- Covers a white LED under a toy drone's arm and spreads its light downward, so that the craft is seen from below.
- Datum: underside of the light's circuit board, centre.
- Board 11 × 5.4 mm lies on the lens's back. LED and resistor hang from it within 6 × 2 mm, less than 2 mm deep.
- Arm: a pocket 11.2 × 5.6 mm with its floor 0.9 mm down, then a window 8.7 × 4.3 mm, corner radius 1.6. The arm's outer face is about 2.4 mm down.
- The board is held from above with 0.2 mm of play; nothing else need hold the lens.
- About 0.04 W of heat, indoor air.
- 800,000 a year.

The lens only has to be clear and stay put. Polystyrene is clear, cheap and moulds crisply, and 0.04 W won't soften it.

A 10 × 5.4 mm flange, 0.9 mm thick, fills the depth between the pocket's floor and the board. The board traps it there, so it needs no glue or clip. The flange is 0.6 mm short of the pocket at each end, which leaves room for a trimmed gate.

The body is 8.6 × 4.2 mm and reaches 3.3 mm down, so it stands about 0.9 mm proud of the arm and also sends light sideways. Its lower edge is rounded by 0.9 mm. A hollow of 6.8 × 2.4 mm, 2.4 mm deep, takes the LED and its resistor and leaves walls of about 0.9 mm all round. That evenness avoids sink marks in a clear part.

The model, in CadQuery:

```python
"""Light lens. ."""

import cadquery as cq

DRAFT = 1
LIGHT_SIZE = (11, 5.4)
LENS_SIZE = (8.6, 4.2)
LENS_DEEP = 2.4
LENS_FLANGE = 0.9


def rounded(length, width, corner):
    """A length x width rectangle with rounded corners."""
    return cq.Sketch().rect(length, width).vertices().fillet(corner)


lens = (
    cq.Workplane("XY")
    .placeSketch(rounded(LIGHT_SIZE[0] - 1, LIGHT_SIZE[1], 1))
    .extrude(-LENS_FLANGE)
    .faces("<Z")
    .workplane()
    .placeSketch(rounded(*LENS_SIZE, 1.6))
    .extrude(LENS_DEEP, taper=DRAFT)
    .faces("<Z")
    .edges()
    .fillet(0.9)
    .faces(">Z")
    .workplane()
    .placeSketch(rounded(LENS_SIZE[0] - 1.8, LENS_SIZE[1] - 1.8, 0.7))
    .cutBlind(-LENS_DEEP, taper=DRAFT)
)

result = lens
```
